On a quadcopter's tail, a toggle switch that arms the motors needs a guard that takes a 30 N upward knock at its outer end and still lets fingers reach the lever. Taking the wall's outer face midway between two level 3.2 mm holes, 30 mm apart, as datum, the lever's tip lies up to 10 mm out, 22 mm below and 4 mm to the left; wall and backing strip are 3.5 mm thick together, and a locknut behind them needs 4 mm. Fifty are needed a year, for outdoor use.

A rod bent into a U guards the lever and leaves it open to fingers from below and both sides. Its outer bar stands 25 mm out, well past the lever's tip, so anything broad behind the tail meets the loop first.

The rod is 3 mm C45, so M3 threads can be cut straight onto its legs, and no feet need welding. The thread is the weak place. With a nut on the outside, the 30 N acts 22.5 mm from the nut's face: 675 N mm on two thread roots of 1.33 mm³ each gives 253 MPa, below the 340 MPa or more at which C45 yields. The legs run 8 mm inward, enough for wall, strip and locknut. Both bends have a 6 mm radius. Paint keeps rust off, with the threads masked. That leaves bare steel at the outer nuts, just where the thread is weak, so nuts and thread are brushed with paint there once the loop is fitted.

The part in build123d (millimetres):

```python
"""Guard loop. Guards the arming switch; z out of the tail, M3 on both legs."""

from build123d import *

LOOP_W = 30
LOOP_OUT = 25
LOOP_IN = 8
LOOP_D = 3
LOOP_R = 6

with BuildPart() as loop:
    with BuildLine(Plane.XZ) as path:
        FilletPolyline((-LOOP_W / 2, -LOOP_IN), (-LOOP_W / 2, LOOP_OUT), (LOOP_W / 2, LOOP_OUT), (LOOP_W / 2, -LOOP_IN), radius=LOOP_R)
    with BuildSketch(Plane((-LOOP_W / 2, 0, -LOOP_IN))):
        Circle(LOOP_D / 2)
    sweep(path=path.line)

result = loop.part
```
